The door of our plasma cleaner hangs on a hinge that floats straight in and out as the door's seal settles. Design the rod; two parallel ones carry this hinge.

The datum is the rear face of the aluminium hinge block. In front of it the block has a reamed 8 mm hole, 12 deep, in which the rod must stay fixed. Behind it the rod slides in a guide 40 long, with a PTFE-lined bush of 8 mm bore at each end. Pumped down, the block touches the guide. A bar 2.5 thick, with a 4.5 hole, sits on the rod's rear end, takes the push of an 11 N spring, and must meet the guide after 2.5 of travel.

The open door weighs about 2.3 kg, with its centre some 130 mm in front of the guide, and its gas line may be tugged down with 50 N at 255; each rod takes half. Dry room air, no grease. 600 a year.

One end must be fixed and the rest must slide, so the rod has two diameters, both ground after turning. The front 12 mm is 8.025, a press fit of 0.025 in the block. The rest is 7.97, which leaves 0.03 of play in the bushes; over 40 mm that lets the hinge tilt by only 0.04°.

The sliding length is 42.5: the guide's 40 plus 2.5 of travel. The bar then lies against the rod's end face, so the rod's length sets the float. An M4 thread 9 deep in that end takes the bar's screw.

Half the moment is (2.3 × 9.81 × 130 + 50 × 255) / 2 = 7,840 N mm. On the 50 mm³ of an 8 mm rod that is 157 MPa, still below the 190 MPa or more at which 303 stainless yields. This steel turns freely and needs no plating, which would change the fits. Both ends taper over 0.7 mm to enter block and bushes without scraping.

The part in build123d (millimetres):

```python
"""Hinge rod. Pressed into a hinge block as far as z = 0; the rest slides in the guide's two bushes."""

from build123d import *

X, Y, Z = (1, 0, 0), (0, 1, 0), (0, 0, 1)
NX = (-1, 0, 0)
NZ = (0, 0, -1)
STANDING = (Align.CENTER, Align.CENTER, Align.MIN)
PITCH = {3: 0.5, 4: 0.7, 5: 0.8}
HINGE_FLOAT = 2.5
GUIDE_L = 37
GUIDE_HEX = 3
ROD_D, ROD_PLAY, ROD_PRESS, ROD_SEATED, ROD_TAPPED, ROD_L = 8, 0.03, 0.025, 12, 9, GUIDE_HEX + GUIDE_L + HINGE_FLOAT
STEM_LEAD_L, STEM_LEAD = 0.7, 0.4  # taper at both ends of the rod: its length, and how far the tip's radius lies under the nominal 4


def place(point, way=Z, across=None):
    """Puts a piece's origin at point, its z along way and its x along across."""
    return Location(Plane(origin=point, z_dir=way, x_dir=across or (Y if way in (X, NX) else X)))


def drill(points, way, d, depth):
    with Locations(*[place(p, way) for p in points]):
        Cylinder(d / 2, depth, align=STANDING, mode=Mode.SUBTRACT)


def tap(points, way, d, depth):
    """Blind coarse threads, drilled three pitches deeper."""
    drill(points, way, d, depth)
    drill(points, way, d - PITCH[d], depth + 3 * PITCH[d])


def outline(corners, plane=Plane.XY):
    """A polygon of (u, v) or, for a rounded corner, (u, v, radius)."""
    points = [c[:2] for c in corners]
    if sum(a[0] * b[1] - b[0] * a[1] for a, b in zip(points, points[1:] + points[:1])) < 0:
        points.reverse()
    with BuildSketch(plane) as sketch:
        Polygon(*points, align=None)
        for u, v, radius in (c for c in corners if len(c) == 3):
            fillet(sketch.vertices().sort_by_distance((u, v, 0))[0], radius)
    return sketch.sketch


def turned(*corners):
    """Half the section of a round piece, as (r, z)."""
    return outline(corners, Plane.XZ)


tight = (ROD_D + ROD_PRESS) / 2
free = (ROD_D - ROD_PLAY) / 2

end = ROD_D / 2 - STEM_LEAD
with BuildPart() as rod:
    revolve(turned((0, -ROD_SEATED), (end, -ROD_SEATED), (tight, STEM_LEAD_L - ROD_SEATED), (tight, 0), (free, 0),
                   (free, ROD_L - STEM_LEAD_L), (end, ROD_L), (0, ROD_L)), Axis.Z)
    tap([(0, 0, ROD_L)], NZ, 4, ROD_TAPPED)

result = rod.part
```
